A vacuum head turns about a vertical axis under a fixed steel plate, and needs hard stops at both ends of its turn. Two stops stand on the head's aluminium plate and one hangs from the fixed plate, all 110 mm from the axis. I would like one part for all three places.

The plates' facing surfaces are 45 mm apart. The fixed plate is 20 mm thick, the head's 15 mm, and both can be reached from their far sides. The hanging stop wears a bought polyurethane sleeve of 19 mm bore, 30 mm outside and 30 mm long, which takes the blow.

At worst the motor drives the head into the stop with 384 N m. I build 30 machines a year, with three stops each. That makes 90 pieces a year.

At 110 mm, 384 N m becomes 3.5 kN across the stop. The stops must overlap well without touching the opposite plate. At 35 mm long they overlap by 2 x 35 - 45 = 25 mm and stay 10 mm clear.

The force acts 22.5 mm from the foot, which gives 79 N m. A 20 mm bar with a 10 mm threaded hole has a section modulus of 736 mm³, so the stress is about 107 MPa. S235 is enough. The 20 mm bar also stretches the 19 mm sleeve, which grips by itself. It wouldn't start over a square edge, which is 1 mm wider than its bore, so the free end has a chamfer of 1 mm, which brings it down to 18 mm. The chamfers leave 23 mm of the stops' overlap at full diameter.

Bright bar needs no turning: saw it, chamfer its free end, drill it, tap it M10 and zinc-plate it. The hole is 22 mm deep, and the tap's lead leaves about 17 mm of full thread in it. A screw through either plate can enter by 15 mm, so the same pin serves all three places.

The model, in FreeCAD:

```python
"""Turn stop pin."""

import FreeCAD as App
import Part
from FreeCAD import Vector

TURN_PIN_D = 20
TURN_PIN_L = 35
TURN_PIN_TAP = 22
TURN_PIN_LEAD = 1  # chamfer that starts the sleeve, whose bore is 19
Z = Vector(0, 0, 1)


def drilled(shape, places, d, depth):
    """Blind holes that end in a drill's point; each place's z looks out of its hole."""
    for origin, z in places:
        shape = shape.cut(Part.makeCylinder(d / 2, depth, origin, -z))
        shape = shape.cut(Part.makeCone(d / 2, 0, 0.2 * d, origin - z * depth, -z))
    return shape


TURN_PIN_FOOT = (Vector(0, 0, 0), -Z)

pin = Part.makeCylinder(TURN_PIN_D / 2, TURN_PIN_L)
top_edges = [e for e in pin.Edges if abs(e.CenterOfMass.z - TURN_PIN_L) < 1e-4]
pin = pin.makeChamfer(TURN_PIN_LEAD, top_edges)
pin = drilled(pin, [TURN_PIN_FOOT], 10, TURN_PIN_TAP)

result = pin
Part.show(result)
```
